In the hand grip of an air-powered lifting arm, one sliding valve fills a control line and an identical one vents it: two per machine, 240 a year. Distances run inward from the valve block's front face. An 8 mm bore, with a front O-ring at 0 to 2 mm, is crossed by a 4 mm port at 10 mm. From 17.3 mm it opens by a 60-degree cone, 10 mm wide at its mouth, into a 13 mm chamber from 19 to 29 mm, where the second port lies. An 8 mm guide liner follows. A spring, 7.4 mm across, pushes forward from 72 mm with 35 N and needs 34 mm of room. A lever pushes the spool 4 mm inward, from 17 mm ahead of the face. Air is at 0.5 MPa, and the push must stay light.

A light push means that the air must not load the spool. All three seals therefore work on 8 mm, and the pressures cancel. The hand works against the spring, 35 to 46 N at the spool, and seal friction.

The spool is 55 mm long: 17 mm of nose ahead of the face and 38 mm inside, which leaves the spring its 34 mm. A 4.5 mm waist from 4 to 14 mm surrounds the first port. An O-ring at 16 mm closes the bore behind it, and leaves the bore after about 1.7 mm of travel, so the valve is open well before 4 mm. Another at 33 mm seals the liner. Their 5.3 mm grooves squeeze the 1.5 mm cord by a tenth.

A 12 mm collar stops on the chamber's step when the valve is shut. The lands are 7.96 mm. Stainless bar, turned, stays smooth in damp air.

CAD program (CadQuery, mm):

```python
"""Lift spool."""

import cadquery as cq

FINE_EDGE = 0.5
SPOOL_D = 8
SPOOL_WAIST = 4.5
SPOOL_NOSE_D = 5
SPOOL_NOSE = 17
SPOOL_L = 38
SPOOL_WAIST_AT, SPOOL_RIM_D, SPOOL_COLLAR_D, SPOOL_COLLAR_L = (4, 14), 7.6, 12, 2
SPOOL_SEALS = (16, 33)
SPOOL_GLAND = 5.3
SPOOL_GLAND_W = 2
SEAT_AT = 19


def section(*corners):
    """Half section of a round piece about z. A corner is (diameter, z)."""
    return cq.Workplane("XZ").polyline([(d / 2, z) for d, z in corners]).close()


def groove(d, root, start, end):
    return [(d, start), (root, start), (root, end), (d, end)]


SPOOL_LAND = SPOOL_D - 0.04
SPOOL_GROOVES = [(at - SPOOL_GLAND_W / 2, at + SPOOL_GLAND_W / 2) for at in SPOOL_SEALS]


def spool_lands():
    """Waist, seat seal, collar and tail seal; z = 0 is the block's front face when the valve is shut.

    The seat seal leaves its bore after 1.7 of travel. All three seals have one diameter, so the air doesn't push the spool."""
    d, collar = SPOOL_LAND, groove(SPOOL_LAND, SPOOL_COLLAR_D, SEAT_AT, SEAT_AT + SPOOL_COLLAR_L)
    waist = [*groove(d, SPOOL_WAIST, *SPOOL_WAIST_AT)[:3], (SPOOL_RIM_D, SPOOL_WAIST_AT[1])]
    seat = [(SPOOL_RIM_D, SPOOL_GROOVES[0][0]), *groove(d, SPOOL_GLAND, *SPOOL_GROOVES[0])[1:]]
    return [*waist, *seat, *collar, *groove(d, SPOOL_GLAND, *SPOOL_GROOVES[1])]


spool = (
    section((0, -SPOOL_NOSE), (SPOOL_NOSE_D, -SPOOL_NOSE), (SPOOL_NOSE_D, 2 - SPOOL_NOSE), (SPOOL_LAND, 5 - SPOOL_NOSE),
            *spool_lands(), (SPOOL_LAND, SPOOL_L), (0, SPOOL_L))
    .revolve(360, (0, 0, 0), (0, 1, 0))
    .faces("<Z or >Z").edges().chamfer(FINE_EDGE)
)

result = spool
```
